So that all four wheels of a tow tractor stay on a twisted road, its front axle beam rolls by 2.5° each way on this pin.

From the beam's front face, along the pin:

- The beam is a steel box, 60 mm deep with 8 mm walls. The pin is fixed in its middle, through a 50.3 mm hole in each wall. A steering arm turns 14 mm behind it.
- In front the pin turns in two greased bronze bushes, each 30 mm long with a bore of 50.00. Their flanges, 70 mm across, face outward, 133 mm apart, the first about 8 mm from the beam.
- A disc on the pin's end keeps it in, with two M10 screws 26 mm apart.
- Worst load: one wheel against a kerb, 5 kN along the pin and 2.2 kN m of bending.
- 200 a year.

The kerb's 2.2 kN m bends the 50 mm journal at 181 MPa, again and again over the years. Mild steel would have little left, so the pin is turned from heat-treated 42CrMo4 bar. That steel must be preheated before it is welded, which is worth it for one pin per tractor.

The rear part goes through both walls of the beam and stands out 6 mm for a weld behind. In front, a 5 mm fillet weld round the pin's collar ties it to the other wall. Without it the pin would have 0.15 mm of gap all round in the front hole, and would bend the rear wall and its weld before the front wall helped. The walls then take the bending as two opposite forces in their own planes, about 43 kN each, and don't buckle like a drum. A collar of 70 × 8 mm lies against the beam and is the thrust face for the first bush.

The journal measures 49.92 mm, so it has 0.08 mm of play. It ends 0.2 mm beyond the second flange: the disc clamps on the pin, and the pin still turns. Two M10 threads, 20 mm deep, leave 7 mm of steel outside them.

The part in build123d (millimetres):

```python
"""Trunnion. Welded through the middle of the front beam, which rolls on it and so keeps all four wheels on the road."""

from build123d import *

def pair(a, b=0):
    return [(a, b), (-a, b)]


BEAM_W = 60
TRUNNION_D = 50
COLLAR_T = 8
TRUNNION_SCREWS = pair(13)
SLEEVE_D = 70
SLEEVE_L = 128
ROLL_FLANGE_T = 2.5
END_PLAY = 0.2


def pins(points, diameter, start, end, plane=Plane.XY, mode=Mode.ADD):
    """Cylinders square to a plane, from one height over it to another."""
    with Locations(*[plane.location * Pos(u, v, (start + end) / 2) for u, v in points]):
        Cylinder(diameter / 2, abs(end - start), mode=mode)


def bores(points, diameter, start, end, plane=Plane.XY):
    pins(points, diameter, start, end, plane, Mode.SUBTRACT)


def turned(section, plane=Plane.XY, mode=Mode.ADD):
    """A half section (radius, height) revolved about a plane's normal."""
    with BuildSketch(Plane(plane.origin, plane.x_dir, -plane.y_dir)) as half:
        Polygon(*section, align=None)
    revolve(half.sketch, Axis(plane.origin, plane.z_dir), mode=mode)


JOURNAL_R, TRUNNION_END, TRUNNION_TAP = TRUNNION_D / 2 - 0.04, COLLAR_T + SLEEVE_L + 2 * ROLL_FLANGE_T + END_PLAY, 20
TRUNNION_SECTION = [(0, -BEAM_W - 6), (TRUNNION_D / 2 - 1, -BEAM_W - 6), (TRUNNION_D / 2, -BEAM_W - 5), (TRUNNION_D / 2, 0), (SLEEVE_D / 2, 0), (SLEEVE_D / 2, COLLAR_T),
                    (JOURNAL_R + 1, COLLAR_T), (JOURNAL_R, COLLAR_T + 2), (JOURNAL_R, TRUNNION_END - 1), (JOURNAL_R - 1, TRUNNION_END), (0, TRUNNION_END)]

with BuildPart() as pin:
    turned(TRUNNION_SECTION)
    bores(TRUNNION_SCREWS, 10, TRUNNION_END - TRUNNION_TAP, TRUNNION_END)
    bores(TRUNNION_SCREWS, 8.5, TRUNNION_END - TRUNNION_TAP - 4, TRUNNION_END)

result = pin.part
```
